We want a small blank plate on the lid of a pool cleaner, as a contrasting field where a brand can later put its mark. It is decorative and carries no load, but hands and deck tiles will rub it. It sees sun and chlorinated water, and must not lift at the edges.

The lid's surface is curved both ways. With x from the middle, y rearward and z up, in mm, it passes through (y, z) = (−77, 138), (−60, 156), (−32, 172) at x 0, and through (−57, 155), (−31, 169) at x ±45. Free space for the plate is x ±32 and y −65 to −34; beyond that come a thumb recess in front, the lid's scoops at the sides and, behind, the round neck for the hose, 30 mm in radius about x 0, y 0. The lid has no holes or pockets there. One per machine, 50,000 a year.

With no holes in the lid, the plate is glued on. It therefore has to match the surface closely, or its edges would spring up. Its underside is the lid's own curve, raised by 0.05 mm for the adhesive. The top is the same curve 1.4 mm higher, so the plate stands only slightly proud. Square to the slope it is 1.1 mm thick in front and 1.3 at the rear, which still looks even.

Seen from above it is a trapezium, 38 mm wide in front, 50 at the rear and 21 long, measured to the corners before they are rounded; the finished plate is 47 mm across at its widest. That keeps it clear of the thumb recess, the scoops and the neck. The corners have a 4 mm radius, since sharp ones are where a glued plate starts to peel. The upper edge stands over 1 mm above the lid, and hands and tiles would catch on it if it were sharp, so it has a 0.5 mm radius all round. The slight bend in the middle of the front is eased to a 100 mm radius, which lets that rounding run on without a break.

ASA holds its colour in sun. Injection moulding gives the double curve directly, where a flat cut plate would have to be bent and would pull against the glue.

The part in CadQuery (millimetres):

```python
"""Lid plate."""

import cadquery as cq

DOME = {0: [(-97, 84), (-88, 117), (-77, 138), (-60, 156), (-32, 172), (0, 176), (32, 173), (58, 160), (80, 140), (97, 120), (108, 100)],
        45: [(-92, 84), (-83, 117), (-73, 138), (-57, 155), (-31, 169), (0, 173), (32, 170), (58, 158), (80, 140), (97, 121), (108, 101)],
        85: [(-78, 84), (-71, 117), (-64, 138), (-52, 155), (-29, 167), (0, 170), (32, 168), (58, 157), (80, 141), (97, 124), (108, 106)],
        125: [(-66, 84), (-60, 117), (-54, 138), (-44, 154), (-25, 164), (0, 167), (32, 165), (58, 156), (80, 142), (97, 127), (108, 110)]}
BADGE = [(0, -60), (19, -59), (25, -39), (-25, -39), (-19, -59)]
BADGE_CORNER_R = 4
BADGE_FRONT_R = 100  # the front's bend is eased, so that the rounded edge runs on
BADGE_EDGE_R = 0.5  # the upper edge, which hands and tiles rub


def arch(rows):
    """A smooth solid through sections across X, the same on both sides of the middle."""
    wires = []
    for x in sorted({*rows, *(-x for x in rows)}):
        points = [cq.Vector(x, y, z) for y, z in rows[abs(x)]]
        wires.append(cq.Wire.assembleEdges([
            cq.Edge.makeSpline(points, parameters=list(range(len(points)))),
            cq.Edge.makeLine(points[-1], points[0]),
        ]))
    return cq.Workplane(obj=cq.Solid.makeLoft(wires))


dome = arch(DOME)

result = (
    cq.Workplane("XY", origin=(0, 0, 140))
    .polyline(BADGE).close()
    .extrude(50)
    .edges("|Z and (not <Y)").fillet(BADGE_CORNER_R)
    .edges("|Z and <Y").fillet(BADGE_FRONT_R)
    .intersect(dome.translate((0, 0, 1.45)))
    .cut(dome.translate((0, 0, 0.05)))
    .faces("%BSPLINE").faces(">Z").edges().fillet(BADGE_EDGE_R)  # of the two curved faces, the top
)
```
